Each crystal in a turning six-crystal carousel for vacuum coaters needs a small sprung conductor between a fixed M2 stud and a gilded contact disc that comes and goes with the crystal's holder. Measured down the stud's axis from the ceramic face on which the conductor mounts, the stud ends at 2.1 mm and the disc lies at 2.9 mm, 6 mm across with a 1.3 mm hole in its middle; a 0.5 mm lock washer 4.4 mm across and a 1 mm nut 4 mm across flats clamp the mounted end, the stud being screwed down through the ceramic into the nut last, and an earthed 13 mm bore surrounds everything. The whole signal path must stay under 1 ohm at milliwatt power, ungreased, at 1e-7 mbar and up to 130 °C, and we need 1,200 a year.

Stud and disc share one axis, so a straight leaf cannot join them with any spring length. The strip folds back on itself instead: a flat with a 2.1 mm hole for the stud, a leg 4.4 mm to one side, and a tongue that returns beneath the nut to the centre. With a holder in, it passes about 0.5 mm below the stud's end. With none in, its end hangs 0.5 mm lower, but it rises toward the leg and leaves only about 0.7 mm at the nut's edge. That is too little for the 1 mm nut, so washer and nut slide in from the open side before the stud is screwed down into them. The leg's outer corners lie 4.9 mm from the axis, 1.6 mm from the earthed bore.

The tongue is 4.2 mm wide, so it bridges the disc's 1.3 mm hole and bears on both sides of it. Formed level with the disc, the tongue's end would only touch it, without any force, so it is formed 0.5 mm lower and the disc pushes it back up as the holder goes in. The strip's stiffness there is 130,000 N/mm² × 0.0006 mm⁴ / 85 mm³ (the lever squared, summed along the strip), or about 0.9 N/mm. The tongue then presses with about 0.45 N, and the leg bends at about 200 MPa, under half the yield strength of hardened beryllium copper.

Hardened beryllium copper 0.12 mm thick both springs and conducts: 0.08 Ω·mm²/m × 0.011 m / 0.5 mm² is about 2 milliohm. Gold keeps the light, dry contact free of oxide. Laser cutting and bending need no press tool at 1,200 a year, and the bends have a 0.5 mm inside radius. Laser cutting this alloy gives off beryllium fume, which harms the lungs, so it needs an enclosed machine with filtered extraction.

CAD program (FreeCAD, mm):

```python
"""Button spring.

The origin is on the stud's axis, halfway through the mounted flat's thickness,
0.06 mm below the ceramic face; z points up, away from the disc.
The spring is drawn free, as it is with no holder in.
"""

import math

import FreeCAD as App
import Part
from FreeCAD import Vector

LEAF_R = 0.5  # inside radius of the bends
WHEEL_T = 8.5
RETAINER_RIM_T = 1.5
LEDGE_Z = 1.7
KEEP_H = 2
KEEP_TOP = LEDGE_Z + KEEP_H
DISC_T = 0.4
CONTACT_HOLE = 2.1
TONGUE_T, TONGUE_W = 0.12, 4.2  # the strip, whose tongue presses on the contact disc
TONGUE_DROP = WHEEL_T - RETAINER_RIM_T - KEEP_TOP - DISC_T - TONGUE_T
TONGUE_PRESS = 0.5  # how far the disc pushes the tongue's end back up
TONGUE_PATH = [(0.8, -TONGUE_DROP - TONGUE_PRESS), (-0.2, -TONGUE_DROP - TONGUE_PRESS), (-4.4, -2.1), (-4.4, 0), (2.4, 0)]


def leaf(path, thickness, width):
    """A bent strip whose middle follows a path of (x, z)."""
    radius = LEAF_R + thickness / 2
    points = [Vector(x, -width / 2, z) for x, z in path]
    directions = [(q - p).normalize() for p, q in zip(points, points[1:])]

    # points along the middle with their directions: the ends, and three for each bend
    middle = [(points[0], directions[0])]
    for corner, a, b in zip(points[1:-1], directions, directions[1:]):
        half = a.getAngle(b) / 2
        setback = radius * math.tan(half)
        inward = (b - a).normalize()
        middle += [
            (corner - a * setback, a),
            (corner + inward * (radius / math.cos(half) - radius), (a + b).normalize()),
            (corner + b * setback, b),
        ]
    middle.append((points[-1], directions[-1]))

    edges = []
    sides = []
    for offset in (-thickness / 2, thickness / 2):
        side = [p + Vector(-d.z, 0, d.x) * offset for p, d in middle]
        for i in range(0, len(side) - 1, 3):
            edges.append(Part.LineSegment(side[i], side[i + 1]).toShape())
            if i + 3 < len(side):
                edges.append(Part.Arc(side[i + 1], side[i + 2], side[i + 3]).toShape())
        sides.append(side)
    for end in (0, -1):
        edges.append(Part.LineSegment(sides[0][end], sides[1][end]).toShape())

    outline = Part.Wire(Part.sortEdges(edges)[0])
    return Part.Face(outline).extrude(Vector(0, width, 0))


spring = leaf(TONGUE_PATH, TONGUE_T, TONGUE_W)
spring = spring.cut(Part.makeCylinder(CONTACT_HOLE / 2, 2, Vector(0, 0, -1)))

result = spring
Part.show(result)
```
